Four of these guide a 74 kg carriage on two welded steel rails, so 800 are needed a year. Each grips the free edge of a rail 8 mm thick.

Datum: the rail's free edge is x = 0, with x pointing onto the rail. Its front face is y = 0 and its rear face y = 8. From x 25 on, the rail is pierced by catch slots. The carriage's plate, with a 1 mm shim on it, offers a flat seat at y 23. Two M6 screws come through it at x −18, 32 mm apart in height, into a 5 mm nut plate on the slider's front. A guard stands at y −24. Inward there is room to x −40, and in height 64 mm.

The carriage presses each slider across the rail with about 270 N and moves at 5 m/min, unlubricated. Expect the rails to stray by a few tenths.

Running dry on a steel rail calls for a plastic that slides well and keeps its size, so I choose acetal. The block is 52 × 36 × 60 mm with one groove. At 800 a year it is milled from stock and drilled in a jig; a mould isn't needed.

The groove is 9 mm wide for the 8 mm rail, and its floor stands 0.5 mm off the rail's edge. That play swallows the rail's waviness. The lips cover 20 mm of rail and stop 5 mm short of the catch slots, so they never run over their edges.

Pressure is 270 / (20 × 60) = 0.23 MPa, which is low. The thinner lip, in front, is 12.5 mm thick. With the load 10 mm from its root it sees about 1.7 MPa.

The screw holes are 8 mm for M6 screws. Each slider can therefore shift by 1 mm and be set to its own rail before it is clamped.

CAD program (FreeCAD, mm):

```python
"""Slider. Here the rail's free edge lies at x = 62 and its front face at y = 397; z = 0 is the slider's mid-height."""

import FreeCAD as App
import Part
from FreeCAD import Vector

Y = Vector(0, 1, 0)

MAST_REAR = 405
RAIL_T, SLOT_X = 8, 62
RAIL_Y = MAST_REAR - RAIL_T
SUPPORT_Y = 421
SUPPORT_T = 8
SLIDER_X0 = 30
SLIDER_X1 = 82
SLIDER_Y = 384
SLIDER_H = 60
SLIDER_PLAY = 0.5
SLIDER_HOLE = 8
SHIM_T = 1
SLIDER_SCREW_X = 44
SLIDER_SCREWS = [Vector(SLIDER_SCREW_X, SUPPORT_Y + SUPPORT_T, z) for z in (-16, 16)]  # from the rear: a slider is set or changed in the standing mast


def through(places, d, reach=20):
    return [Part.makeCylinder(d / 2, 2 * reach, p - Y * reach, Y) for p in places]


def block(x0, x1, y0, y1, z0, z1):
    return Part.makeBox(x1 - x0, y1 - y0, z1 - z0, Vector(x0, y0, z0))


slider = block(SLIDER_X0, SLIDER_X1, SLIDER_Y, SUPPORT_Y - SHIM_T, -SLIDER_H / 2, SLIDER_H / 2)
slider = slider.cut(block(SLOT_X - SLIDER_PLAY, SLIDER_X1, RAIL_Y - SLIDER_PLAY, MAST_REAR + SLIDER_PLAY, -SLIDER_H / 2, SLIDER_H / 2))
slider = slider.cut(through(SLIDER_SCREWS, SLIDER_HOLE, 50))  # oversize: each slider is set to its welded rail

result = slider.removeSplitter()
Part.show(result)
```
